A carriage under the floor of a ball bin pushes balls out by means of an upright paddle. This bracket joins the two and holds the paddle ahead of the carriage, so that it reaches the floor's front edge.

Datum: the carriage's front end (x, to the rear) and its lead screw's axis (z, up).
- Carriage: a rib 26 mm wide and 80 mm long, top at z = 27, with M5 threads 16 mm deep at x = 16 and 68.
- Paddle: 6 mm sheet, rear face at x = -40, with 6 mm holes on the centreline at z = 45, 95 and 145. Its screws come from the front.
- Room above the carriage: up to z = 240.
- Load: 207 N rearwards on the paddle at z = 113, up to 135 mm off centre.
- Both joints must open with a hex key.
- One a year.

An L cut from one plate avoids a welded corner just where the bending is greatest. I laser-cut it from 15 mm 6061-T6, thick enough for M5 threads, 14 mm deep, in its front edge.

The foot is 80 mm long and 12 mm high, and lies on the whole rib. The load tips it backwards about its heel, and the worst section is at the front screw hole, where 9.5 mm of width remains. There 207 N x 80 mm gives 73 MPa. A ball at the paddle's end adds a twist of 28 N m, about 65 MPa more. The sum, near 140 MPa, is comfortable for 6061-T6.

The upright leans forward over the 40 mm reach. It narrows from 40 mm at the foot to 16 mm at the top, z = 160, as the bending fades. An 8 mm radius eases the inner corner. After cutting it needs only five drilled holes, three of them tapped, and tumbling.

The model, in FreeCAD:

```python
"""Pusher knee. Holds the paddle ahead of the carriage, so that it reaches the floor's edge."""

import FreeCAD as App
import Part
from FreeCAD import Vector

CLEAR = {3: 3.4, 4: 4.5, 5: 5.5, 6: 6.6}  # clearance holes, ISO 273 medium
CARRIAGE = 80
CARRIAGE_RIB = (26, 27)
KNEE, KNEE_REACH, KNEE_FOOT, KNEE_TOP, KNEE_SCREWS = 15, 40, 12, (16, 160), (16, 68)
PADDLE_SCREWS = (45, 95, 145)
X = Vector(1, 0, 0)
Z = Vector(0, 0, 1)


def holes(part, d, depth, way, *points):
    """Drills the part from each point along way."""
    return part.cut([Part.makeCylinder(d / 2, depth, Vector(*point), way) for point in points])


low, (w, top) = CARRIAGE_RIB[1], KNEE_TOP
outline = [(-KNEE_REACH, low), (CARRIAGE, low), (CARRIAGE, low + KNEE_FOOT), (0, low + KNEE_FOOT), (w - KNEE_REACH, top), (-KNEE_REACH, top)]
points = [Vector(x, -KNEE / 2, z) for x, z in outline]
part = Part.Face(Part.makePolygon(points + points[:1])).extrude(Vector(0, KNEE, 0))
corner = Vector(0, 0, low + KNEE_FOOT)
part = part.makeFillet(8, [e for e in part.Edges if e.CenterOfMass.distanceToPoint(corner) < 0.001])
part = holes(part, CLEAR[5], KNEE_FOOT, -Z, *((x, 0, low + KNEE_FOOT) for x in KNEE_SCREWS))
part = holes(part, 5, 14, X, *((-KNEE_REACH, 0, z) for z in PADDLE_SCREWS))

result = part
Part.show(result)
```
